This bracket bolts a 200 W servo motor to its machine and carries the front bearing. Datum: mounting face, z positive toward the shaft's end.

Requirements:
- Machine: 60 mm square face, pilot 50 h7 × 3, four M4 screws on a 70 circle on the diagonals, driven from the motor's side.
- Bearing: 28 outside, 8 wide, from z -12.9 to -4.9; its outer ring must slide. A wave spring, 27.6 × 21, works in 1.4 mm in front of it.
- Shaft seal 30 × 5, flush with the pilot's top.
- Frame: its end lies at z -14, with a 57.05 bore, 3.8 deep, to be sealed to IP65.
- Four M3 socket screws, heads 5.5 × 3, on a 62.5 circle, 13° past the diagonals, sunk below the face.
- Coil ends: a ring 52.2 outside and 36.6 inside reaches z -11.3; inside 36.6 they reach -13.
- Bearing force 339 N running, 543 N at most.
- 50,000 a year.

At 50,000 a year a die casting in A380 gives the hollow, ribbed shape at once, and turning adds the fits. The die parts at the back of the flange, and turned faces carry 0.5 mm of stock.

The flange is 6.5 thick. Behind it the corners are cut back, so the M4 screws can be driven from the motor's side. The coil ends need the room round the bearing, so the casting is hollowed to about 3.3 mm behind its front faces, and eight ribs tie the bearing boss to the rim. The boss is 34.5 outside, which leaves 3.2 mm round the bearing and about 1 mm to the coils. It ends at z -12.6, just short of them.

The bearing's bore is 28.02, so the ring slides. A 1.5 mm web parts the seal from the spring. The spigot is turned to 57.03, with a groove for a 1 mm O-ring. Pockets 3.5 deep sink the screw heads by 0.5 and open to the edge.

The model, in CadQuery:

```python
"""Front bracket."""

import math
import cadquery as cq

FRONT_L = 14
FLANGE = 60
FLANGE_R = 4.5
PILOT_D = 50
PILOT_EDGE = 0.5
MOUNT_PCD, MOUNT_HOLE = 70, 4.5
PILOT_PLAY = 0.012
FLANGE_T = 6.5
PILOT_H = 3
TIE_PCD, TIE_TURN, POCKET_W = 62.5, 13, 6.8  # tie screws, turned off the diagonals
POCKET_DEPTH = 3.5
TIE_HOLE = 3.4
RELIEF_R, BODY_R = 4.4, 1.5  # corner reliefs for the mounting screws and their key
STOCK = 0.5  # left on cast faces that are turned
CAST_DRAFT = 1.5
CORE_DRAFT = 3
RIB_W, RIB_ROOT, WEB = 2.8, 0.5, 3.3
LEAD_IN = 0.5  # on bores, spigots and shaft ends
SPIGOT_L, SPIGOT_WALL, SPIGOT_PLAY = 3.5, 2, 0.04
FRONT_SPIGOT_D = 57
REGISTER_GROWTH = 0.05  # the frame is drawn as bored; shrunk on the stator, its front register opens by this
FRONT_SPIGOT_PLAY = 0.02 - REGISTER_GROWTH  # the front spigot is turned to suit the opened register
FRAME_SEAL = (1, 1.4, 0.78, 1.6)
FRONT_BEARING = (12, 28, 8)  # 6001
SEAL = (12, 30, 5)
SEAL_WEB_D, SEAL_WEB_T = 22, 1.5  # wall between seal and wave washer
FRONT_BOSS_D, FRONT_BOSS_END = 34.5, 12.6
SEAL_SEAT = PILOT_H - SEAL[2]
WAVE_SEAT = SEAL_SEAT - SEAL_WEB_T
FRONT_SEAT_PLAY = 0.02


def polar(radius, angle):
    return radius * math.cos(math.radians(angle)), radius * math.sin(math.radians(angle))


def lean(height, angle):
    """How far a wall of that height leans at that angle."""
    return height * math.tan(math.radians(angle))


def downward(z):
    return cq.Plane(origin=(0, 0, z), xDir=(1, 0, 0), normal=(0, 0, -1))


TIES = [polar(TIE_PCD / 2, 45 + TIE_TURN + 90 * k) for k in range(4)]
MOUNTS = [polar(MOUNT_PCD / 2, 45 + 90 * k) for k in range(4)]


def half_section(points):
    """The section to revolve, from (radius, z) or (radius, z, corner radius)."""
    section = cq.Sketch().face(cq.Wire.makePolygon([(p[0], p[1], 0) for p in points], close=True))
    for r, z, corner in (p for p in points if len(p) > 2):
        section = section.reset().vertices(cq.selectors.NearestToPointSelector((r, z, 0))).fillet(corner)
    return cq.Workplane("XZ").placeSketch(section.reset())


def body_outline(inset=0):
    """The square of the body, with its corners relieved, drawn in by inset."""
    edge, side = FLANGE / 2 - inset, MOUNTS[0][0] - RELIEF_R - inset
    points = []
    for c, s in [(1, 0), (0, 1), (-1, 0), (0, -1)]:
        points += [(c * x - s * y, s * x + c * y, 0) for x, y in [(edge, side), (side, side), (side, edge)]]
    reach = side + 0.01
    return (
        cq.Sketch()
        .face(cq.Wire.makePolygon(points, close=True))
        .vertices(cq.selectors.BoxSelector((-reach, -reach, -1), (reach, reach, 1)))
        .fillet(RELIEF_R + inset)
        .reset()
        .vertices(">X or <X or >Y or <Y")
        .fillet(BODY_R - inset)
        .reset()
    )


def spigot_cut(d, seat, way, length, seal=FRAME_SEAL, play=SPIGOT_PLAY):
    """What the lathe takes off round a spigot with an O-ring groove; it stands on the face z = seat and points along way."""
    _, width, depth, middle = seal
    r, root, near, far = (d - play) / 2, d / 2 - depth, middle - width / 2, middle + width / 2
    steps = [(FLANGE, 0), (r, 0), (r, near), (root, near), (root, far), (r, far), (r, length - LEAD_IN), (r - LEAD_IN, length), (r - LEAD_IN, length + 1), (FLANGE, length + 1)]
    return half_section([(x, seat + way * h) for x, h in steps])


def front_bracket_casting():
    """As it leaves the die, which parts at the back of the flange. z = 0 is the mounting face."""
    end, wall, boss = -FRONT_L - SPIGOT_L, FRONT_SPIGOT_D / 2 - SPIGOT_WALL, FRONT_BOSS_D / 2
    seal, bore, web = SEAL[1] / 2 - STOCK, FRONT_BEARING[1] / 2 - STOCK, SEAL_WEB_D / 2 - STOCK
    floor, step = PILOT_H - WEB, PILOT_D / 2 - WEB + STOCK
    rib_end = 4 - FRONT_BOSS_END

    flange = (
        cq.Workplane("XY", origin=(0, 0, -FLANGE_T))
        .placeSketch(cq.Sketch().rect(FLANGE, FLANGE).vertices().fillet(FLANGE_R).reset())
        .extrude(FLANGE_T + STOCK, taper=CAST_DRAFT)
    )
    body_l = FRONT_L - FLANGE_T + STOCK
    body = (
        cq.Workplane(downward(-FLANGE_T))
        .placeSketch(
            body_outline(),
            body_outline(lean(body_l, CAST_DRAFT)).moved(cq.Location(cq.Vector(0, 0, body_l))),
        )
        .loft(ruled=True)
    )
    pilot = cq.Workplane("XY", origin=(0, 0, STOCK)).circle(PILOT_D / 2 + STOCK).extrude(PILOT_H - STOCK, taper=CORE_DRAFT)
    spigot = cq.Workplane(downward(-FRONT_L - STOCK)).circle(FRONT_SPIGOT_D / 2 + STOCK).extrude(SPIGOT_L - STOCK, taper=CORE_DRAFT)
    casting = flange.union(body).union(pilot).union(spigot)

    # the room for the coil ends, round the bearing boss
    casting = casting.cut(
        half_section([(0, end), (wall, end), (wall - lean(-WEB - end, CORE_DRAFT), -WEB, 1), (step, -WEB, 1), (step - lean(WEB + floor, 2 * CORE_DRAFT), floor, 1),
                      (boss + lean(FRONT_BOSS_END + floor, CORE_DRAFT), floor, 1), (boss, -FRONT_BOSS_END, 0.5), (0, -FRONT_BOSS_END)]).revolve()
    )

    # ribs
    rib_l, rib_lean = wall - boss + 2, lean(-rib_end, CORE_DRAFT)
    rib = (
        cq.Workplane("XY")
        .rect(rib_l, RIB_W)
        .workplane(offset=-rib_end)
        .rect(rib_l - 2 * rib_lean, RIB_W - 2 * rib_lean)
        .loft()
        .val()
    )
    ribs = (
        cq.Workplane(downward(0))
        .polarArray((boss + wall) / 2, 22.5, 360, 8)
        .eachpoint(lambda loc: rib.moved(loc), useLocalCoordinates=True)
    )

    def at_rib_root(edge):
        """Whether the edge is one where a rib meets the casting."""
        c = edge.Center()
        r, turn = math.hypot(c.x, c.y), math.degrees(math.atan2(c.y, c.x)) % 45 - 22.5
        if not (boss - 1 < r < wall and abs(turn) < 6 and rib_end - 0.01 < c.z < 0):
            return False
        return c.z > rib_end + 0.01 or not boss + 1 < r < wall - 1  # the long edges of the rib stay sharp

    casting = casting.union(ribs).edges().filter(at_rib_root).fillet(RIB_ROOT)

    # cored seats for the seal and the bearing
    casting = casting.cut(
        half_section([(0, PILOT_H), (seal + 0.2, PILOT_H), (seal - 0.2, SEAL_SEAT + STOCK, 0.8), (web + 0.2, SEAL_SEAT + STOCK), (web, WAVE_SEAT - STOCK),
                      (bore - 0.3, WAVE_SEAT - STOCK, 0.8), (bore + 0.25, -FRONT_BOSS_END), (0, -FRONT_BOSS_END)]).revolve()
    )

    # screw pockets, open to the edge
    pocket = (
        cq.Workplane(downward(STOCK))
        .center(TIES[0][0], -TIES[0][1] - POCKET_W / 2)
        .slot2D(2 * POCKET_W, POCKET_W, 90)
        .extrude(POCKET_DEPTH + STOCK, taper=CORE_DRAFT)
    )
    for k in range(4):
        casting = casting.cut(pocket.rotate((0, 0, 0), (0, 0, 1), 90 * k))
    return casting


pilot, seal, bore = (PILOT_D - PILOT_PLAY) / 2, SEAL[1] / 2, (FRONT_BEARING[1] + FRONT_SEAT_PLAY) / 2
bracket = (
    front_bracket_casting()
    .cut(half_section([(FLANGE, 0), (pilot, 0), (pilot, PILOT_H - PILOT_EDGE), (pilot - PILOT_EDGE, PILOT_H), (FLANGE, PILOT_H)]).revolve())
    .cut(spigot_cut(FRONT_SPIGOT_D, -FRONT_L, -1, SPIGOT_L, play=FRONT_SPIGOT_PLAY).revolve())
    .cut(half_section([(0, PILOT_H), (seal + 0.15, PILOT_H), (seal, PILOT_H - LEAD_IN), (seal, SEAL_SEAT), (SEAL_WEB_D / 2, SEAL_SEAT), (SEAL_WEB_D / 2, WAVE_SEAT), (bore, WAVE_SEAT),
                       (bore, LEAD_IN - FRONT_BOSS_END), (bore + LEAD_IN, -FRONT_BOSS_END), (0, -FRONT_BOSS_END)]).revolve())
    .copyWorkplane(cq.Workplane("XY", origin=(0, 0, PILOT_H)))
    .pushPoints(MOUNTS)
    .hole(MOUNT_HOLE)
    .pushPoints(TIES)
    .hole(TIE_HOLE)
)

result = bracket
```
